The controller in a robot's base sits on a plate that closes the base from below. The joint between plate and base must keep out dust and splashes (IP54). Datum: the plate's centre.

- The plate is 200 x 156, corner radius 16, and 3 thick, so it bends if pressed hard.
- The opening in the base is 180 x 136, corner radius 6.
- When closed, the faces should be 1 mm apart. Both are flat, with no stop between them.
- Eight M3 screws cross the joint: at X -60, 0 and 60 with Y ±73, and at X ±95 with Y 0. Their threads run through to the inside of the base, and are sealed with threadlocker.
- The plate comes off whenever a battery is changed, and the seal should survive that.
- 1,500 a year.

A 3 mm plate with screws up to 81 mm apart can't squeeze solid rubber evenly, so I use closed-cell foam, which seals at low pressure and recovers when the plate is taken off. Cut at 1.5 mm and closed to 1, it is squeezed by a third.

Foam alone can't stop the plate at 1 mm. It pushes back with about 0.04 MPa, some 30 N per screw, while a tightened M3 screw pulls with about 1 kN, which crushes the foam beside the screws flat, and it doesn't recover. So the gasket's eight holes are 6 mm, and each holds a stainless steel spacer 3.2 x 6 x 1 round its screw. The spacers take the screws' pull and stop the plate at 1 mm. The foam holds them only lightly, so all eight must be seen in place before the plate goes back on.

It is a single frame that follows the plate's outline and the opening, 10 mm wide all round. One piece has no joints at the corners to leak. The eight holes lie on the middle of the strip, which leaves 2 mm of foam on both sides of each spacer. Water that gets in round a screw's head therefore still has foam between it and the opening. Its other way in is up the thread, which the foam can't close, so the screws need fresh threadlocker each time the plate goes back on.

A steel-rule die cuts outline, window and holes in one stroke, and is cheap enough for 1,500 a year.

The part in CadQuery (millimetres):

```python
"""Plate gasket. The origin is on the base's axis, so the plate's centre lies at X -8."""

import cadquery as cq

GASKET_SHEET = 1.5
PLATE = (200, 156)
PLATE_X = -8
PLATE_LAND = 10
PLATE_SCREWS = [(PLATE_X + x, y) for x in (-60, 0, 60) for y in (-73, 73)] + [(PLATE_X + x, 0) for x in (-95, 95)]
PLATE_SPACER = (3.2, 6, 1)  # bore, outside and height of the steel spacer round each screw; it stops the plate before the foam is crushed


def plate_sheet(thickness, inset=0.0):
    return (
        cq.Workplane("XY")
        .center(PLATE_X, 0)
        .rect(PLATE[0] - 2 * inset, PLATE[1] - 2 * inset)
        .extrude(thickness)
        .edges("|Z")
        .fillet(16 - inset)
    )


plate_window = plate_sheet(GASKET_SHEET, PLATE_LAND)
screw_holes = cq.Workplane("XY").pushPoints(PLATE_SCREWS).circle(PLATE_SPACER[1] / 2).extrude(GASKET_SHEET)

result = plate_sheet(GASKET_SHEET).cut(plate_window).cut(screw_holes)
```
